Front cover of a classroom robot. Pupils pull it off forward by hand, with head and arms fitted. Datum: floor, centre line; y rearward, z up; mm.

- Frame: 64 wide, front at y -4.5. Side notches 0.6 deep and 10.4 high run rearward from y 13 at z 48 and 84.
- Sensor cans: 16 across at x ±13, z 90.5, reaching y -18.1.
- Arm spindles: 9 across at y 14, z 141.5, to be backed under a knock. Their horns sweep radius 16 at x 39 to 41. Hubs start at x ±55.5.
- Neck: 29 across at y 14, turning; a 38 flange below it tops out at z 155. Head's underside z 170.
- Wheel servo collars: 11.6 across at y 1, z 14, out to x ±36.6.
- Line sensors and skids need open floor within x ±31, back from y -23.

100 a year, indoors.

Because the cover leaves forward past fitted arms and neck, every opening for them is a slot that runs out at the rear edge. The neck slot is 31 wide. The spindle slots are 10, so an arm knocked up or down is held after 0.7 mm: 0.5 in the slot, and 0.2 that the cover gives on its catches. Forward, the spindle pushes the cover the way it comes off, and about 30 N or less frees it. Rearward the slots are open, and a knock falls on the servo's output alone. The cover misses the need both these ways, and stops ahead of and behind each spindle have to come from the frame. Notches in the rear lip let the 16 mm horns swing.

It is a 2 mm PLA shell, printed upright on its shoulders, and the supports come out through the open back. The chest is 109 wide and tops out at z 160.5, inside hubs and head. The 70 mm column leaves 1 mm beside the frame.

Four catches near the rim, where the walls give most, bite 0.5 mm. Their 30° faces meet the frame's notches at y 13 while corner blocks bear on its front, so the cover sits without play fore and aft; up and down, the 10 mm catches have 0.2 mm each way in their notches. I estimate about 30 N to pull it off, to be tested. The can holes are 16.6, and the sole is open under sensors and skids.

CAD program (CadQuery, mm):

```python
"""Front shell."""

import math
import cadquery as cq

WALL = 2  # shells and frame
WHEEL_Z = 14
WHEEL_Y = 1  # ahead of the centre of mass in every pose
AXIS_Y = 14  # shoulders and neck
SHOULDER_Z = 141.5
FRONT = -18
RIM = 22  # rear edge
CHEST_W, CHEST_H, CHEST_R = 109, 38, 9
COLUMN_W, COLUMN_R = 70, 20
KNEE_Z, FOOT_LEAN, FOOT_TOP = 36, 19, 80  # the foot's front leaves the column at KNEE_Z
TOE_Z, TOE_R = 3, 6.5
SOLE_W, SOLE_FRONT = 63, -23  # opening for the line sensors and the toe skids
NOTCH_R, NOTCH_Y, NOTCH_TOP = 7, 10, 24  # round the wheel servo's collar
BACK_LIP = 4.5  # left round the opening behind the chest
NECK_SLOT_W = 31
SPINDLE_SLOT_W = 10  # backs the arm's spindle under a knock up or down, before the servo's output gives
HORN_NOTCH_X, HORN_NOTCH_Y = (37.5, 43), 17  # where the arms' horns swing through that lip
CATCH_Y, CATCH_ZS, CATCH_W, CATCH_RAMP = 13, (48, 84), 10, 6  # near the rim, where the walls give most
CATCH_BITE, CATCH_ANGLE = 0.5, 30  # fingers behind the chest's wings draw the shell off with about 30 N
REST_X, REST_Z = 26.5, (62, 116)  # corner blocks that bear on the frame
FRAME_W = 64
FRAME_FRONT = -4.5
BASE_Z = 7.5
SONAR_Z = 90.5
CAN_X = 13
CAN_L = 12
CAN_HOLE = 16.6


def facing(y, z=0):
    """The plane across the robot at y, with x and z as its axes; it looks forward."""
    return cq.Workplane("XZ", origin=(0, y, z))


def between(plane, u0, u1, v0, v1):
    """A rectangle by its edges, on the given workplane."""
    return plane.center((u0 + u1) / 2, (v0 + v1) / 2).rect(abs(u1 - u0), abs(v1 - v0))


def torso(inset, back):
    """Chest, column and foot as one body, inset from the skin; column and foot end at back."""
    half, lean = COLUMN_W / 2 - inset, math.radians(FOOT_LEAN)
    slope = lambda z: FRONT + inset / math.cos(lean) + (z - KNEE_Z) * math.tan(lean)
    chest = (
        cq.Workplane("XY", origin=(0, (FRONT + RIM) / 2, SHOULDER_Z))
        .box(CHEST_W - 2 * inset, RIM - FRONT - 2 * inset, CHEST_H - 2 * inset)
        .edges()
        .fillet(CHEST_R - inset)
    )
    sole = TOE_Z + inset
    foot = (
        cq.Workplane("YZ")
        .polyline([(slope(sole), sole), (back, sole), (back, FOOT_TOP), (slope(FOOT_TOP), FOOT_TOP)])
        .close()
        .extrude(half, both=True)
        .edges("not(>Y or >Z)")
        .fillet(TOE_R - inset)
    )
    column = (
        between(cq.Workplane("XY", origin=(0, 0, NOTCH_TOP)), -half, half, FRONT + inset, back)
        .extrude(SHOULDER_Z - NOTCH_TOP)
        .edges("|Z and <Y")
        .fillet(COLUMN_R - inset)
    )
    return column.union(chest).union(foot)


inner, behind = COLUMN_W / 2 - WALL, RIM + 10
low, high = REST_Z
rests = (
    cq.Workplane("YZ", origin=(REST_X, 0, 0))
    .polyline([(FRONT, low), (FRAME_FRONT, low), (FRAME_FRONT, high + FRONT - FRAME_FRONT), (FRONT, high)])
    .close()
    .extrude(COLUMN_W / 2 - REST_X)
    .mirror("YZ", union=True)
)
room = torso(WALL, behind).cut(rests)
shell = torso(0, RIM).cut(room)

# open behind the chest
shell = shell.cut(
    facing(behind, SHOULDER_Z)
    .rect(CHEST_W - 2 * BACK_LIP, CHEST_H - 2 * BACK_LIP)
    .extrude(behind - AXIS_Y)
    .edges("|Y")
    .fillet(CHEST_R - BACK_LIP)
)
for y, height in ((AXIS_Y, CHEST_H - 2 * WALL), (HORN_NOTCH_Y, CHEST_H)):  # notches for the arms' horns
    shell = shell.cut(
        between(facing(behind, SHOULDER_Z), *HORN_NOTCH_X, -height / 2, height / 2)
        .extrude(behind - y)
        .mirror("YZ", union=True)
    )

# neck slot
shell = shell.cut(
    cq.Workplane("XY", origin=(0, behind, SHOULDER_Z))
    .slot2D(2 * (behind - AXIS_Y) + NECK_SLOT_W, NECK_SLOT_W, 90)
    .extrude(CHEST_H)
)

# slots for the arms' spindles
shell = shell.cut(
    cq.Workplane("YZ", origin=(0, behind, SHOULDER_Z))
    .slot2D(2 * (behind - AXIS_Y) + SPINDLE_SLOT_W, SPINDLE_SLOT_W)
    .extrude(CHEST_W, both=True)
)

# notches for the wheel servos
notches = (
    cq.Workplane("YZ", origin=(0, behind, WHEEL_Z))
    .slot2D(2 * (behind - WHEEL_Y) + 2 * NOTCH_R, 2 * NOTCH_R)
    .extrude(CHEST_W, both=True)
    .union(between(cq.Workplane("YZ"), NOTCH_Y, behind, WHEEL_Z, NOTCH_TOP).extrude(CHEST_W, both=True))
    .union(between(cq.Workplane("YZ"), WHEEL_Y, behind, 0, WHEEL_Z).extrude(CHEST_W, both=True))
)
shell = shell.cut(notches)

# open under the line sensors
shell = shell.cut(
    between(cq.Workplane("XY"), -SOLE_W / 2, SOLE_W / 2, SOLE_FRONT, behind)
    .extrude(BASE_Z)
    .edges("|Z")
    .fillet(WALL)
)

# range sensor's cans
shell = shell.cut(
    facing(FRAME_FRONT, SONAR_Z)
    .pushPoints([(-CAN_X, 0), (CAN_X, 0)])
    .circle(CAN_HOLE / 2)
    .extrude(2 * CAN_L)
)

# catches for the notches in the frame's sides
crest, foot = [
    (x, CATCH_Y + (FRAME_W / 2 - x) / math.tan(math.radians(CATCH_ANGLE)))
    for x in (FRAME_W / 2 - CATCH_BITE, inner)
]
for z in CATCH_ZS:
    shell = shell.union(
        cq.Workplane("XY", origin=(0, 0, z))
        .polyline([crest, foot, (inner, CATCH_Y + CATCH_RAMP), (crest[0], crest[1] + CATCH_BITE)])
        .close()
        .extrude(CATCH_W / 2, both=True)
        .mirror("YZ", union=True)
    )

result = shell
```
